In the base of a delivery robot, a battery drawer slides forward from the rear over a folded tray. Two of these parts, 102 mm either side of the middle, bridge the tray. Heights count from the tray's floor, lengths rearward from its middle.
- A 3 mm steel plate reaches back over the tray and ends at 50 mm, with its top at 45 mm. Its free end needs support.
- The rear plate, at the same level, starts at 168 mm.
- The tray's rear wall has its inner face at 162 mm, with a 3 mm bend radius at the floor.
- The drawer and battery weigh about 12 kg; allow 250 N on the pair for jolts.
- The drawer's front edge must not catch on its way in.
- Tray and plates are steel, welded into one chassis. 400 parts a year.

The job is a narrow support 45 mm high, so a 3 mm steel plate standing on edge is enough. It is laser-cut from S235, welded to the tray and the front plate, and coated with the chassis.

It runs from 20 to 158 mm, which clears the bend at the tray's rear wall. A step 3 mm deep takes the end of the front plate, so that plate and runner make one level track. The step ends 0.2 mm behind the plate, as room for the weld.

The drawer crosses a 10 mm gap from the rear plate. A 3 mm chamfer on the runner's rear top corner lifts a low drawer edge instead of stopping it.

A window of 106 x 22 mm leaves 11.5 mm of metal above it behind the step. With 125 N in mid-span that strip sees 125 × 106 / 4 / 66 = 50 MPa.

CAD program (FreeCAD, mm):

```python
"""Drawer runner. Welded on edge in the tray, it bears the end of the front plate and carries the drawer on to the rear plate."""

import FreeCAD as App
import Part
from FreeCAD import Vector

SEAM = 0.2  # gap of a butt weld
PLATE_Z = 103
PLATE_T = 3
PLATE_TOP = PLATE_Z + PLATE_T
TRAY_Z = 58
TRAY_TOP = TRAY_Z + PLATE_T
TONGUE_END = 50
RUNNER_FRONT = 20
RUNNER_REAR = 158


def windows(places, w, h, r, reach=8):
    """Round-cornered openings that run that far to both sides of their places."""
    openings = []
    for place in places:
        opening = Part.makeBox(2 * reach, w, h, place - Vector(reach, w / 2, h / 2))
        corners = [e for e in opening.Edges if e.BoundBox.XLength > reach]
        openings.append(opening.makeFillet(r, corners))
    return openings


def block(x0, x1, y0, y1, z0, z1):
    return Part.makeBox(x1 - x0, y1 - y0, z1 - z0, Vector(x0, y0, z0))


height = PLATE_TOP - TRAY_TOP
runner = block(-PLATE_T / 2, PLATE_T / 2, RUNNER_FRONT, RUNNER_REAR, 0, height)
top_rear = [e for e in runner.Edges if e.CenterOfMass.isEqual(Vector(0, RUNNER_REAR, height), 1e-4)]
runner = runner.makeChamfer(3, top_rear)
runner = runner.cut(block(-PLATE_T, PLATE_T, RUNNER_FRONT, TONGUE_END + SEAM, height - PLATE_T, height))
runner = runner.cut(windows([Vector(0, (RUNNER_FRONT + RUNNER_REAR) / 2, height / 2)], 106, 22, 10))

result = runner.removeSplitter()
Part.show(result)
```
